- Carries the magnets of a linear motor and returns their flux. Two plates lie end to end on a machine bed, 192 mm from centre to centre.
- Datum: plate centre on the bed; x across, y along.
- Bed: M5 threads at x ±35, y ±24 and ±72. It can take two 5h8 pins a plate, up to 2.5 mm high, wherever you want them.
- Magnets: sixteen, 56 × 9 × 4 mm, north and south up in turn, 12 mm apart along y, skewed 4.5°. Their tops stand 7.7 mm above the bed. Flux density at their faces is at most 1.1 T.
- A resin cover, 77 mm wide, is moulded over them and must never lift.
- A scale carrier butts against the edge at x = 40.
- The motor's coil unit passes over the plate, its underside 8.8 mm above the bed. Screw heads must stay below it.
- Loads: 1,045 N upward, 450 N along y.
- Oil mist. 3,000 a year.
- A plate turned end for end would reverse the poles; this must be impossible.

The plate has to be magnetic, so it is mild steel: laser-cut, milled, ground flat and nickel-plated against the mist. The magnet height leaves 3.7 mm of steel beneath them. Half a magnet's flux passes there, 4.5 × 1.1 / 3.7 = 1.3 T, which S235 carries.

I make the plate 4 mm thick and sink a seat 0.3 mm for each magnet. The seat is 9.1 mm wide, which sets pitch and skew. It is 59.4 mm long, so that the magnet's square corners clear the 2 mm corner radii.

The ends slope by the same 4.5°; the end magnets would overhang a square end. The plate is 191.8 mm long, which leaves 0.2 mm at the joint.

Ten 4 mm holes, countersunk to 6.5 mm underneath, let the cover's resin form its own rivets. A pin hole and a slot, 3 mm deep, both lie at x = 34, so a reversed plate won't go down.

The part in build123d (millimetres):

```python
"""Back plate."""

from functools import cache
from math import radians, tan
from build123d import *

CLEAR = {2: 2.2, 2.5: 2.7, 3: 3.4, 4: 4.5, 5: 5.5}  # clearance holes
POLE = 12  # half the magnetic period
PLATE_POLES = 16
PLATE_L, PLATE_W, PLATE_T, PLATE_GAP = PLATE_POLES * POLE, 80, 4, 0.2
SKEW = 4.5  # one cogging period over the width of the core
PLATE_SCREW, PLATE_SCREW_X, PLATE_SCREW_PITCH = 5, 35, 4 * POLE  # for low-head screws, DIN 7984, which stay under the coil unit
PLATE_SCREW_YS = [(k - 1.5) * PLATE_SCREW_PITCH for k in range(4)]
PLATE_HOLES = [(side * PLATE_SCREW_X, y) for side in (-1, 1) for y in PLATE_SCREW_YS]
PLATE_PIN_D, PLATE_PIN_DEPTH, PLATE_SLOT_L = 5, 3, 7  # for 5h8 pins in the bed
PLATE_PIN_X, PLATE_PIN_Y = 34, 48  # both on one side, so that no plate can be laid with its poles reversed
MAGNET_L = 56
MAGNET_W = 9
SEAT_L, SEAT_W, SEAT_R, SEAT_DEPTH = MAGNET_L + 3.4, MAGNET_W + 0.1, 2, 0.3  # each magnet is glued into a seat that sets its pitch and skew
RIVET_D, RIVET_HEAD, RIVET_X, RIVET_YS = 4, 6.5, 34, (-86, -38, 0, 38, 86)  # the cover's resin runs through the plate and rivets itself on
RIVETS = [(side * RIVET_X, y) for side in (-1, 1) for y in RIVET_YS]
MAGNET_YS = [(k + 0.5) * POLE - PLATE_L / 2 for k in range(PLATE_POLES)]


def slanted(width, length):
    """Corners of a parallelogram whose ends lie at the skew of the magnets."""
    return [(sx * width / 2, sy * length / 2 - sx * width / 2 * tan(radians(SKEW))) for sx, sy in ((-1, -1), (1, -1), (1, 1), (-1, 1))]


MAGNET_PLACES = [Location((0, y, 0), (0, 0, -SKEW)) for y in MAGNET_YS]


@cache
def make_back_plate():
    with BuildPart() as plate:
        with BuildSketch():
            Polygon(*slanted(PLATE_W, PLATE_L - PLATE_GAP), align=None)
            with Locations(PLATE_HOLES):
                Circle(CLEAR[PLATE_SCREW] / 2, mode=Mode.SUBTRACT)
        extrude(amount=PLATE_T)
        with BuildSketch(Plane.XY.offset(PLATE_T)):
            with Locations(MAGNET_PLACES):
                RectangleRounded(SEAT_L, SEAT_W, SEAT_R)
        extrude(amount=-SEAT_DEPTH, mode=Mode.SUBTRACT)
        with BuildSketch():
            with Locations((PLATE_PIN_X, -PLATE_PIN_Y)):
                Circle(PLATE_PIN_D / 2)
            with Locations((PLATE_PIN_X, PLATE_PIN_Y)):
                SlotOverall(PLATE_SLOT_L, PLATE_PIN_D, rotation=90)
        extrude(amount=PLATE_PIN_DEPTH, mode=Mode.SUBTRACT)
        with Locations([Location((x, y, 0), (180, 0, 0)) for x, y in RIVETS]):
            CounterSinkHole(RIVET_D / 2, RIVET_HEAD / 2, counter_sink_angle=90)
    return plate.part


result = make_back_plate()
```
